Needed: the small gear on a stepper motor that turns a pump's camshaft, 300 a year. All distances are ahead of the motor's mounting face.

The motor shaft is 8 mm in diameter and ends at 21 mm. From 6 mm on it has a flat, 3.5 mm from the axis. The motor's boss stands 1.6 mm proud. The large gear has 72 teeth of module 1 and 20 degrees, lies between 18 and 26 mm, and runs at 45 mm centres. Directly ahead of it, from 26 mm, a cam turns across the pinion's end and must not touch it.

The motor goes in with the pinion already fitted, through a 38.1 mm hole. Torque is at most 520 N mm and speed 290 rpm. The teeth are greased, and the pinion should outlast the pump's other wearing parts.

Centres of 45 mm with a 72-tooth gear leave 18 teeth, 20 mm over the tips, which pass the 38.1 mm hole easily.

The teeth lie from 15 to 25 mm. That stops 1 mm short of the cam and meshes with 7 mm of the gear. The tooth force is 520 / 9 = 58 N, which bends them at under 30 MPa. Wear matters more, since each pinion tooth meshes four times as often as a gear tooth, so the material is heat-treated 42CrMo4.

A hub runs back to 4 mm, clear of the motor's boss. An M3 set screw in its middle, at 9.5 mm, lands on the shaft's flat. The hub is 15 mm in diameter, just under the 15.5 mm tooth root, so the hob can run out over it.

It is turned and reamed, hobbed, tapped and blackened.

The model, in FreeCAD:

```python
"""Pinion. z = 0 is the rear end of the teeth, 15 mm ahead of the motor's mounting face; +z points away from the motor."""

import FreeCAD as App
import Part
from FreeCAD import Vector
from math import acos, cos, pi, radians, sin, tan

MODULE = 1
PINION_TEETH = 18
BACKLASH = 0.1
MOTOR_SHAFT = 8
PINION_W = 10
PINION_HUB_D = 15
PINION_HUB_L = 11


def spline(points):
    curve = Part.BSplineCurve()
    curve.interpolate(points)
    return curve.toShape()


def gear_face(teeth):
    """Involute teeth of 20 degrees, the first on +x."""
    pitch = MODULE * teeth / 2
    base, root, tip = pitch * cos(radians(20)), pitch - 1.25 * MODULE, pitch + MODULE
    involute = lambda r: tan(acos(base / r)) - acos(base / r)
    half = lambda r: (pi / 2 - BACKLASH / MODULE) / teeth + involute(pitch) - involute(max(r, base))
    point = lambda r, side, turn=0: Vector(r * cos(turn + side * half(r)), r * sin(turn + side * half(r)), 0)
    radii = [root + (tip - root) * k / 4 for k in range(5)]

    outline = []
    for k in range(teeth):
        turn = 2 * pi * k / teeth
        following = 2 * pi * (k + 1) / teeth
        gap = turn + pi / teeth
        outline += [
            spline([point(r, -1, turn) for r in radii]),
            Part.Arc(
                point(tip, -1, turn),
                Vector(tip * cos(turn), tip * sin(turn), 0),
                point(tip, 1, turn),
            ).toShape(),
            spline([point(r, 1, turn) for r in radii[::-1]]),
            Part.Arc(
                point(root, 1, turn),
                Vector(root * cos(gap), root * sin(gap), 0),
                point(root, -1, following),
            ).toShape(),
        ]
    return Part.Face(Part.Wire(outline))


hub = Part.makeCylinder(PINION_HUB_D / 2, PINION_HUB_L, Vector(0, 0, -PINION_HUB_L))
bore = Part.makeCylinder(MOTOR_SHAFT / 2, PINION_HUB_L + PINION_W, Vector(0, 0, -PINION_HUB_L))
screw_hole = Part.makeCylinder(3 / 2, PINION_HUB_D, Vector(0, 0, -PINION_HUB_L / 2), Vector(0, 1, 0))

pinion = gear_face(PINION_TEETH).extrude(Vector(0, 0, PINION_W)).fuse(hub).cut(bore).cut(screw_hole)

result = pinion
Part.show(result)
```
